Coils are wound directly on the twelve teeth of a motor's stator core. At each end of the core, this part keeps the wire off the steel edges and away from rotor and housing. Datum: core end face and axis.

- Teeth 10 mm wide, the first at 0°. Slots run from 40.5 to 59 mm radius, with 4 mm mouths toward the 76.5 mm bore.
- Slot papers stand 3 mm out of the core.
- Four radial slots in the core, 3.7 x 3.1 mm, at 60 mm radius and 0°, 90°, 180° and 270°.
- A 75 mm rotor passes through; the housing is 128 mm inside.
- A 3 mm needle lays 1.18 mm wire through the mouths. Coil ends stand up to 16 mm high and are varnished afterwards.
- 145 °C in service, 180 °C briefly.
- 8,000 a year.

Glass-filled PPS bears the heat and can be injection moulded with all twelve teeth in one piece. The mould parts at the face that lies on the core, so caps and cheeks point one way and pegs the other.

Each tooth gets a cap 10 mm wide and 3 mm high, level with the slot papers. Its edges are rounded to 2 mm, so the wire does not bend over a sharp corner.

Two cheeks, 10 mm high with 1° of draft, guide the coils. The inner one starts at 38.5 mm radius, just behind the core's bore, and has a 4 mm gap at each slot for the needle. The outer one ends at 62.5 mm, inside the housing. Above the cheeks the varnish must hold the turns.

Four 3 mm pegs, 4 mm long, fit the core's slots. The slots' flanks centre the part, while their length takes up varying shrinkage.

The part in build123d (millimetres):

```python
"""End insulator. It lies on the core at z = 0, with its pegs toward +z."""

from math import radians, tan
from build123d import *

SLOTS = 12
TOOTH_W = 10
SLOT_IN = 40.5
SLOT_MOUTH = 4
LINER_CUFF = 3
SLOT_TURNS = PolarLocations(0, SLOTS, 180 / SLOTS).locations
CAP_R, CHEEK_H, INNER_CHEEK, OUTER_CHEEK, CHEEK_DRAFT = 2, 10, (38.5, SLOT_IN), (60.3, 62.5), 1
PEG_D, PEG_L, PEG_CIRCLE = 3, 4, 120
PEGS = PolarLocations(PEG_CIRCLE / 2, 4).locations
UP = (Align.CENTER, Align.CENTER, Align.MIN)


def section(*points):
    """A half section through (radius, z) points, to be revolved about z."""
    return Plane.XZ * Face(Wire.make_polygon(points))


lean = CHEEK_H * tan(radians(CHEEK_DRAFT))
with BuildPart() as cap:
    with BuildSketch(Plane.YZ.offset(sum(INNER_CHEEK) / 2)) as s:
        Rectangle(TOOTH_W, LINER_CUFF, align=(Align.CENTER, Align.MAX))
        fillet(s.vertices().group_by(Axis.Y)[0], CAP_R)
    extrude(amount=(sum(OUTER_CHEEK) - sum(INNER_CHEEK)) / 2)
with BuildPart() as p:
    for inside, outside in (INNER_CHEEK, OUTER_CHEEK):
        revolve(section((inside, 0), (outside, 0), (outside - lean, -CHEEK_H), (inside + lean, -CHEEK_H)), Axis.Z)
    with BuildSketch(), Locations(SLOT_TURNS), Locations((SLOT_IN, 0)):
        Rectangle(10, SLOT_MOUTH)
    extrude(amount=-CHEEK_H, taper=-CHEEK_DRAFT, mode=Mode.SUBTRACT)
    with PolarLocations(0, SLOTS):
        add(cap.part)
    with Locations(PEGS):
        Cone(PEG_D / 2, PEG_D / 2 - 0.1, PEG_L, align=UP)

result = p.part
```
